This plate closes the idler end of a belt slide's channel base and holds the end of an optional cover.
- Datum: base end face, centreline, underside (x, z in mm).
- Base: 186 wide, 65 high. M5 threads at x ±85.5, z 9 and 42; fixed 5 mm dowels at x ±58.5, z 29, which stand out 6 mm and whose pitch may be 0.1 out.
- Sensor slots open at this end in both flanks: centred at z 32.5, 7.5 high, reaching in to x ±88.5. M4 square nuts must slide into them with the plate fitted.
- Cover: M4 screws at x ±23, z 79 and x ±46, z 71. Nothing may stand above z 100, the face on which the carriage takes its load.
- No belt load; only the cover's weight and knocks in handling.
- Indoors, dry.
- 600 a year.

With no belt load to carry, the plate's thickness follows from its fixings. At 11 mm the M5 heads sink 6.5 mm and keep 4.5 mm of metal beneath, and the 5 mm dowels get holes 6.5 mm deep. One dowel hole is reamed. The other is a 5.8 x 5.02 slot that absorbs the pitch error.

Each side edge has a gap 8 high and 6.5 deep. It reaches x ±86.5, behind the bottom of the sensor slot, so a square nut slides straight in and the plate stays on.

The plate rises to 95 mm to hold the cover's four M4 threads, which go through its full thickness. Its upper edge slopes down from x ±45 to x ±78. It is milled from 6061-T6 plate and anodised. A casting would need a pattern and would still have to be drilled and reamed.

The model, in CadQuery:

```python
"""End plate."""

import math
import cadquery as cq

CLEAR = {3: 3.4, 4: 4.5, 5: 5.5, 6: 6.6}
COUNTERBORE = {4: 7.5, 5: 9.5, 6: 11}
LEAD_IN = 0.3
REAM_STOCK, REAM_RUN_OUT = 0.2, 1
DOWEL_D = 5
DOWEL_HOLE = 6.5
DOWEL_SLOT = (DOWEL_D + 0.8, DOWEL_D + 0.02)  # the base's second dowel stands in a slot of the plate, which takes up the error of pitch
BASE_W, BASE_H = 186, 65
BEVEL_W, BEVEL_H = 3, 8
T_SLOT_Z = 32.5
END_SCREW_X = 85.5
END_SCREW_Z = (9, 42)
END_SCREW_SINK = 6.5
END_DOWEL_Z = 29  # under the rails
RAIL_X = 58.5
PLATE_T, PLATE_H, PLATE_TOP_X = 11, 95, 45
SHOULDER_X, SHOULDER_Z, NOTCH_R = 78, 86, 4.5
COVER_HOLE_PLACES = [(23, 79), (46, 71)]
NUT_GAP_W, NUT_GAP_DEEP, NUT_GAP_R = 8, 6.5, 2.2  # the base's side slots run out through this plate, where the sensors' nuts slide in
SIDES = (-1, 1)
END_SCREWS = [(s * END_SCREW_X, z) for s in SIDES for z in END_SCREW_Z]
END_DOWELS = [(s * RAIL_X, END_DOWEL_Z) for s in SIDES]
COVER_HOLES = [(s * x, z) for x, z in COVER_HOLE_PLACES for s in SIDES]


def both_sides(half):
    """An outline from its right half."""
    return half + [(-x, *rest) for x, *rest in reversed(half)]


PLATE_OUTLINE = both_sides([(BASE_W / 2 - BEVEL_W, 0), (BASE_W / 2, BEVEL_H), (BASE_W / 2, BASE_H - BEVEL_H), (BASE_W / 2 - BEVEL_W, BASE_H),
                            (SHOULDER_X, BASE_H), (SHOULDER_X, SHOULDER_Z), (PLATE_TOP_X, PLATE_H)])

BACK = cq.Workplane("XZ")
FRONT = cq.Workplane("XZ", origin=(0, -PLATE_T, 0))


def plate_blank():
    plate = (
        cq.Workplane("XZ")
        .polyline(PLATE_OUTLINE)
        .close()
        .extrude(PLATE_T)
        .edges("|Y")
        .filter(lambda e: math.dist((abs(e.Center().x), e.Center().z), (SHOULDER_X, BASE_H)) < 0.01)
        .fillet(NOTCH_R)
    )
    plate = (
        plate.copyWorkplane(FRONT)
        .pushPoints(END_SCREWS)
        .cboreHole(CLEAR[5], COUNTERBORE[5], END_SCREW_SINK)
    )
    # reamed dowel hole with its lead-in
    x, z = END_DOWELS[0]
    plate = (
        plate.copyWorkplane(BACK)
        .pushPoints(END_DOWELS[:1])
        .circle((DOWEL_D - REAM_STOCK) / 2)
        .cutBlind(DOWEL_HOLE + REAM_RUN_OUT)
        .copyWorkplane(BACK)
        .pushPoints(END_DOWELS[:1])
        .circle(DOWEL_D / 2)
        .cutBlind(DOWEL_HOLE)
        .edges(cq.selectors.NearestToPointSelector((x, 0, z)))
        .chamfer(LEAD_IN)
    )
    return (
        plate.copyWorkplane(BACK)
        .pushPoints(END_DOWELS[1:])
        .slot2D(*DOWEL_SLOT)
        .cutBlind(DOWEL_HOLE)
    )


nut_gaps = (
    cq.Workplane("XZ")
    .pushPoints([(s * BASE_W / 2, T_SLOT_Z) for s in SIDES])
    .rect(2 * NUT_GAP_DEEP, NUT_GAP_W)
    .extrude(PLATE_T)
    .edges("|Y")
    .fillet(NUT_GAP_R)
)

result = (
    plate_blank()
    .cut(nut_gaps)
    .copyWorkplane(FRONT)
    .pushPoints(COVER_HOLES)
    .hole(4)
)
```
